A linear axis can coast into its end if the drive fails beyond the limit switch. Two of these, side by side, stop it at each end.

- Moving mass 21 kg at 500 mm/s, with the ball screw and the motor's rotor still turning.
- Datum: the inner face of the end piece. A flat-bottomed seat 12.1 mm across and 4 mm deep is ready in it for each.
- The carriage comes at it with a flat rubber-faced end.
- Screw heads stand 7.5 mm out of the same face, and the carriage must never reach them.
- Every millimetre it stands out costs travel: 15 mm at most.
- Some grease about; room temperature. 800 a year, replaceable.

The carriage alone brings ½ × 21 × 0.5² = 2.6 J, and rotor and screw add to it. A steel spring would throw it back, and a soft rubber would give way too far. Polyurethane of 95 Shore A is stiff, damps well and stands grease.

The shape is a plain cylinder, 12 mm across and 17.5 mm long, cut from cord, so it needs no mould. Of its length 4 mm is glued into the seat, with 0.05 mm all round for the glue, and 13.5 mm stands out. That leaves 13.5 − 7.5 = 6 mm to give before the carriage meets the screw heads. I estimate 5 mm for a pair at full speed. The margin is thin, so this needs a test with the real rotor.

CAD program (build123d, mm):

```python
"""Bumper 86. z = 0 is its glued end, on the floor of the seat; the inner face of the end piece is at z = 4.

KK86 lists the sizes of the whole axis; of these, only "bumper" is used here."""

from types import SimpleNamespace as Sizes
from build123d import *

KK86 = Sizes(
    size=86, model="86", axis=23,
    rail_w=86, rail_h=31, channel_w=64, floor=13, trough_w=30, trough_z=6, ledge_z=19,
    first_hole=70, rows=46, rail_bolt=6,
    end_bolt=5, end_bolt_at=(37, 11.5),
    ball=6, ball_at=(31.6, 22), ball_return=9, balls=27, guide_d=5, wire=0.8,  # balls: in one circuit
    body=70, top=46, top_w=60, block_w=62.4, belly_w=27, relief_w=30, table=46, table_bolt=6, table_depth=12,
    table_x=(-23, 23), accessory_x=0, flag_x=17, dowel_x=10,
    cap=9, cap_bolt=3, cap_bolt_l=16, cap_bolt_at=(17.5, 33), nipple=4, nipple_z=39, nipple_out=9, plug_l=6, lip_w=7, lip_bolts_x=(-16, 16), lip_bolt_z=39,
    screw=15, lead=10, track_r=1.6,
    nut_d=26, nut_l=56, ring=(28, 6), key_l=4,
    fixed=(10, 26, 8), support=(8, 19, 6), clip=(6, 12, 0.7), spigot=2, spacer=(14, 5), locknut=(18, 8), stub=(8, 49),
    cover=(40, 19, 32), cover_t=5, cover_bolt_l=12, cover_bolt_at=(16.5, 6), bumper=(12, 13.5), bumper_at=(26, 37),
    housing_l=87, housing_w=84, housing_z=(0.5, 53), flange_z=-7, wall=21, flange=11, window_w=62, window_z=(3, 42), window_r=8.5,
    lid_bolt=4, lid_y=36, plate_t=13, plate_z=(0.5, 45),  # housing and end plate stand clear of what the rail lies on
    coupling=(38, 42, 13), coupling_x=35, clamp_bolt=(4, 12), clamp_at=(12.5, 4),
    frame=60, pilot=50, motor_pcd=70, motor_bolt=5, shaft=(14, 30), motor_flange=10, motor_plate=0)  # the usual 60 mm servo flange
BUMPER_SEAT = 4
LOW = (Align.CENTER, Align.CENTER, Align.MIN)
k = KK86

with BuildPart() as part:
    Cylinder(k.bumper[0] / 2, k.bumper[1] + BUMPER_SEAT, align=LOW)

result = part.part
```
